This block holds the driven end of a ball screw in a linear module and takes all of its thrust. Heights are from the module's underside, lengths from the base's motor end.
- Base: two flat strips at 18 mm, each 15.5 mm wide, between shoulders 92 mm apart, with an open channel 61 mm wide between the strips. It has M5 threads at 7 and 23 mm, and 4 mm dowels standing 5 mm proud at 15 mm, all 38.5 mm either side of centre.
- Screw axis: 38 mm high, on centre.
- Bearings: a matched pair, 28 mm outside, 16 mm wide together, fitted from the slider's side.
- Retainer: 38 mm square, spigot 2.7 mm long, flange to stand 0.7 mm clear, four M4 screws at 14 mm each way from the axis.
- Two M4 bumper studs facing the slider, 31.5 mm off centre, 52 mm high.
- Cover: underside at 72.8 mm out to 40 mm off centre, then sloping down to 64.8 mm at 54 mm off centre. M3 screws at 8 mm, 27 mm off centre.
- Thrust: 2,000 N peak, both ways.
- 300 a year.

Thrust acts 20 mm above the bed, so 2,000 N tips the block with 40 N m. I mill it from 6061-T6 as one 30 mm long block that spans the channel and fits between the shoulders with 0.1 mm of play a side. The worst-loaded pair of M5 screws then sees about 800 N each. They are sunk 14.8 mm from the top, which leaves 40 mm of grip.

The bearing bore is 28 mm H7 and 18 mm deep: 16 for the pair and 2 for the spigot. Behind it a 23 mm hole leaves a shoulder 2.5 mm wide and 12 mm thick. Thrust toward the motor goes into that shoulder, and thrust the other way into the retainer's four M4 threads, 500 N each.

One dowel sits in a reamed hole, the other in a slot that runs across the screw. The slot takes up the scatter in their distance, and both dowels still bear thrust. The top face carries the cover, and its upper corners are rounded at 12 mm to clear the cover's slopes.

CAD program (build123d, mm):

```python
"""Fixed seat."""

import math
from collections import namedtuple
from types import SimpleNamespace as Sizes
from build123d import *

UP = (0, 0, 1)
DOWN = (0, 0, -1)
RIGHT = (1, 0, 0)
LEFT = (-1, 0, 0)
PITCH = {3: 0.5, 4: 0.7, 5: 0.8, 6: 1}
CLEARANCE = {3: 3.4, 4: 4.5, 5: 5.5, 6: 6.6}  # ISO 273, medium
COUNTERBORE = {3: 6, 4: 8, 5: 9.5, 6: 11}
LEAD_IN = 0.5  # chamfer on seats and spigots
DOWEL_MOUTH = 0.3  # chamfer on dowel holes and slots
DOWEL_FLOAT, DOWEL_PLAY = 1, 0.02  # a dowel's room in its slot: each way along it, and across it (F8)
Holes = namedtuple("Holes", "name kind size way points depth sink through")


def tapped(name, size, depth, way, points, through=False):
    return Holes(name, "tapped", size, way, points, depth, 0, through)


def reamed(name, size, depth, way, points, through=False):
    return Holes(name, "reamed", size, way, points, depth, 0, through)


def dowel_pair(name, size, depth, way, points, through=False):
    """A reamed hole for the first dowel; for the second a slot that points at it, sets the angle and leaves their distance free."""
    first, second = map(Vector, points)
    ends = [tuple(second + (second - first).normalized() * along) for along in both(DOWEL_FLOAT)]
    return reamed(name, size, depth, way, points[:1], through), Holes(name, "slot", size + DOWEL_PLAY, way, ends, depth, 0, through)


def clear(name, size, depth, way, points, sink=0):
    return Holes(name, "clear", size, way, points, depth, sink, True)


def pilot(holes):
    """Diameter and full depth of the drill that makes these holes."""
    if holes.kind == "tapped":
        return holes.size - PITCH[holes.size], holes.depth + (0 if holes.through else 3 * PITCH[holes.size])
    if holes.kind == "reamed":
        return holes.size - 0.2, holes.depth + (0 if holes.through else 1)
    return CLEARANCE[holes.size] if holes.kind == "clear" else holes.size, holes.depth


def both(size, about=0):
    return about - size, about + size


def mirrored(half):
    """A symmetric outline from its right half."""
    return [*half, *[(-a, *rest) for a, *rest in half[::-1]]]


AXIS_H = 38  # ball screw and motor above the underside
SEAT_PLAY = 0.1  # a bearing seat between the base's datum shoulders, a side
RETAINER_SPIGOT = 2.7
RETAINER_SCREWS = 14
RETAINER_GAP = 0.7  # under its flange, so that the screws' force goes through the outer rings
PAIR_SUNK = RETAINER_SPIGOT - RETAINER_GAP
NUT_FLOAT = 0.5  # its bore in the slider is this much wider, so that the screw centres it
WIDE = Sizes(
    half=67.5, wall_h=49, slot_z=13, cover_top=75, cover_t=2.2, cover_half=56, cover_screws=27,
    channel=19, ledge=12, bed=18, shoulder=2.5, rail_y=38.5, sensor_y=0,
    rail=Sizes(w=15, h=12.5, length=680, pitch=60, holes=12, screw=4, sink=5.3, head=7.5),  # EGR15U rail
    block=Sizes(w=34, h=24, gap=4.5, length=56.8, steel=39.8, at=both(33, 8), holes=(13, 13), screw=4, depth=6),  # EGH15CA
    nut=Sizes(d=28, length=57, flange=48, flats=40, flange_t=10, circle=38, screw=5),  # SFU1610, DIN 69051 form B
    screw=Sizes(d=16, lead=10, journal=12, tail=10, drive=10, tip=-31, spacer=13, square=19),
    fixed=(12, 28, 8), floating=(10, 26, 8),  # bearings 7001 and 6000
    seat_at=0, seat_l=30, support_l=30, seat_y=38.5, seat_screws=(7, 23), seat_dowel=15, seat_grip=40,
    bumper=Sizes(d=16, h=7, stud=4, y=31.5, z=52),
    slider=Sizes(length=150, half=69, ear=58, top=78, wing=51, holes=(62.5, 63.5), screw=6,
                 body=55.5, keel=20.5, deck=61, ribs=(39, 44), rib_top=66, recess=20, grip=11),
)
SLIM = Sizes(
    half=51, wall_h=39, slot_z=15, cover_top=62, cover_t=2, cover_half=41, cover_screws=19.5,
    channel=13, ledge=9, bed=9, shoulder=1.5, rail_y=27.5, sensor_y=-2,
    rail=Sizes(w=12, h=8, length=220, pitch=25, holes=9, screw=3, sink=4.5, head=6),  # MGN12 rail
    block=Sizes(w=27, h=13, gap=3, length=45.4, steel=32.4, at=(0,), holes=(10, 10), screw=3, depth=3.5),  # MGN12H
    nut=Sizes(d=24, length=31, flange=40, flats=30, flange_t=10, circle=32, screw=4),  # SFS1205
    screw=Sizes(d=12, lead=5, journal=10, tail=8, drive=8, tip=8, spacer=8, square=16),
    fixed=(10, 26, 8), floating=(8, 22, 7),  # bearings 7000 and 608
    seat_at=37, seat_l=24, support_l=12, seat_y=26, seat_screws=(7,), seat_dowel=18, seat_grip=41.5,
    bumper=Sizes(d=12, h=4, stud=3, y=26, z=47),
    slider=Sizes(length=83, half=51, ear=42, top=64, wing=43, holes=(31, 46.5), screw=5,
                 body=41.5, keel=13.5, deck=51, ribs=(0, 33), rib_top=57.5, recess=15, grip=22),
)
for size in (WIDE, SLIM):
    size.datum = size.rail_y + size.rail.w / 2
    size.block_top = size.bed + size.block.h
    size.keel = (size.block.w / 2 - size.rail_y, size.slider.keel)  # its first side is the datum for the blocks of the master rail
    size.tie_y = 5.5 - size.channel
    size.seat_top = size.cover_top - size.cover_t
    size.nut_face = size.slider.recess - size.slider.length / 2
    size.nut_bore = size.nut.d + NUT_FLOAT
    size.nut_screws = [(y, z) for y in both(size.nut.circle / 8 ** 0.5) for z in both(size.nut.circle / 8 ** 0.5)]
    size.block_screws = [(at + x, y + dy) for at in size.block.at for x in both(size.block.holes[0])
                         for y in both(size.rail_y) for dy in both(size.block.holes[1])]
WIDE.mouth, WIDE.into, WIDE.pair_at = WIDE.seat_l, LEFT, WIDE.seat_l - PAIR_SUNK - 2 * WIDE.fixed[2]
SLIM.mouth, SLIM.into, SLIM.pair_at = 0, RIGHT, SLIM.seat_at + PAIR_SUNK
SHOULDER = 2.5  # under an outer ring
COVER_ENDS = (8, 7)  # cover screws from the motor end and from the far end
WIDE.roof = [(WIDE.cover_half, 66), (41, WIDE.cover_top)]
SLIM.roof = [(SLIM.cover_half, 56.5), (31, SLIM.cover_top)]
WIDE.cover = [(40.5, WIDE.seat_top, 3), (54, 64.8, 1), (54, 63, 0.5), (WIDE.cover_half, 63, 0.5), (*WIDE.roof[0], 3), (*WIDE.roof[1], 5),
              (32.5, WIDE.cover_top), (32, WIDE.cover_top - 0.5), (22.5, WIDE.cover_top - 0.5), (22, WIDE.cover_top)]
SLIM.cover = [(30.5, SLIM.seat_top, 3), (39, 55.3, 1), (39, 53, 0.5), (SLIM.cover_half, 53, 0.5), (*SLIM.roof[0], 3), (*SLIM.roof[1], 5),
              (24.8, SLIM.cover_top), (24, SLIM.cover_top - 0.4), (23.2, SLIM.cover_top)]
WIDE.cover_face, SLIM.cover_face = WIDE.cover_top - 0.5, SLIM.cover_top


def sketch(corners, plane=Plane.XY):
    """A closed outline; a corner's third number is its radius."""
    with BuildSketch(plane) as outline:
        Polygon(*[corner[:2] for corner in corners], align=None)
        for radius in sorted({corner[2] for corner in corners if corner[2:] and corner[2]}):
            spots = [corner[:2] for corner in corners if corner[2:] == (radius,)]
            fillet([v for v in outline.vertices() if any(math.dist((v.X, v.Y), spot) < 1e-4 for spot in spots)], radius)
    return outline.sketch


def facing(point, way):
    return Plane(point, z_dir=way).location


def rod(d, length, way, points, mode=Mode.ADD):
    with Locations(*[facing(point, way) for point in points]):
        Cylinder(d / 2, length, align=(Align.CENTER, Align.CENTER, Align.MIN), mode=mode)


def turned(profile, mode=Mode.ADD):
    """(radius, z) revolved about z."""
    revolve(sketch(profile, Plane.XZ), Axis.Z, mode=mode)


def shaft(profile, z=0, mode=Mode.ADD):
    """(x, radius) revolved about a line along x."""
    revolve(sketch(profile, Plane.XY.offset(z)), Axis((0, 0, z), RIGHT), mode=mode)


def seat_bore(d, depth, x, way):
    """A bore on the screw's axis, with its lead-in."""
    shaft([(x, 0), (x, d / 2 + LEAD_IN), (x + way[0] * LEAD_IN, d / 2), (x + way[0] * depth, d / 2), (x + way[0] * depth, 0)], AXIS_H, Mode.SUBTRACT)


def slot_outline(slot, stock=0):
    a, b = map(Vector, slot.points)
    with BuildSketch(Plane((a + b) / 2, b - a, slot.way)) as outline:
        SlotCenterToCenter((b - a).length, slot.size - 2 * stock)
    return outline.sketch


def drill(rows):
    for holes in rows:
        if holes.kind == "slot":
            extrude(slot_outline(holes), holes.depth, mode=Mode.SUBTRACT)
            extrude(slot_outline(holes, -DOWEL_MOUTH), DOWEL_MOUTH, taper=45, mode=Mode.SUBTRACT)
            continue
        d, depth = pilot(holes)
        r = holes.size / 2 if holes.kind in ("tapped", "reamed") else d / 2
        mouth = [(COUNTERBORE[holes.size] / 2, 0), (COUNTERBORE[holes.size] / 2, holes.sink), (r, holes.sink)] if holes.sink else [(r, 0)]
        if holes.kind == "reamed":
            mouth = [(r + DOWEL_MOUTH, 0), (r, DOWEL_MOUTH)]
        end = [(0, depth)] if holes.through else [(d / 2, holes.depth), (d / 2, depth), (0, depth + 0.3 * d)]
        with BuildPart(mode=Mode.PRIVATE) as cutter:
            turned([(0, 0), *mouth, (r, holes.depth), *end])
        with Locations(*[facing(point, holes.way) for point in holes.points]):
            add(cutter.part, mode=Mode.SUBTRACT)


def round_axis(x, points):
    return [(x, y, AXIS_H + z) for y, z in points]


RETAINER_HOLES = [(y, z) for y in both(RETAINER_SCREWS) for z in both(RETAINER_SCREWS)]


def seat_outline(size):
    half = size.datum - SEAT_PLAY
    return mirrored([(half, size.bed, 1), (half, size.seat_top, 12 if size is WIDE else 6)])


def bumper_holes(size, x, way):
    return tapped("bumpers", size.bumper.stud, 7.5, way, [(x, y, size.bumper.z) for y in both(size.bumper.y)])


def roof_holes(size, x):
    return tapped("cover", 3, 7.5, DOWN, [(x, y, size.seat_top) for y in both(size.cover_screws)])


def seat_bolts(size, places):
    high = size.seat_top - size.bed
    return clear("base screws", 5, high, DOWN, [(x, y, size.seat_top) for x in places for y in both(size.seat_y)], high - size.seat_grip)


def fixed_seat_holes(size):
    return [seat_bolts(size, size.seat_screws), bumper_holes(size, size.seat_l, LEFT),
            tapped("retainer", 4, 9, size.into, round_axis(size.mouth, RETAINER_HOLES)),
            *dowel_pair("dowel", 4, 6, UP, [(size.seat_dowel, y, size.bed) for y in both(size.seat_y)]),
            *([roof_holes(size, COVER_ENDS[0])] if size is WIDE else [])]


size = WIDE

_, outside, width = size.fixed
with BuildPart() as seat:
    extrude(sketch(seat_outline(size), Plane.YZ), size.seat_l)
    seat_bore(outside, PAIR_SUNK + 2 * width, size.mouth, size.into)  # H7
    rod(outside - 2 * SHOULDER, size.seat_l, RIGHT, [(0, 0, AXIS_H)], Mode.SUBTRACT)
    drill(fixed_seat_holes(size))

result = seat.part
```
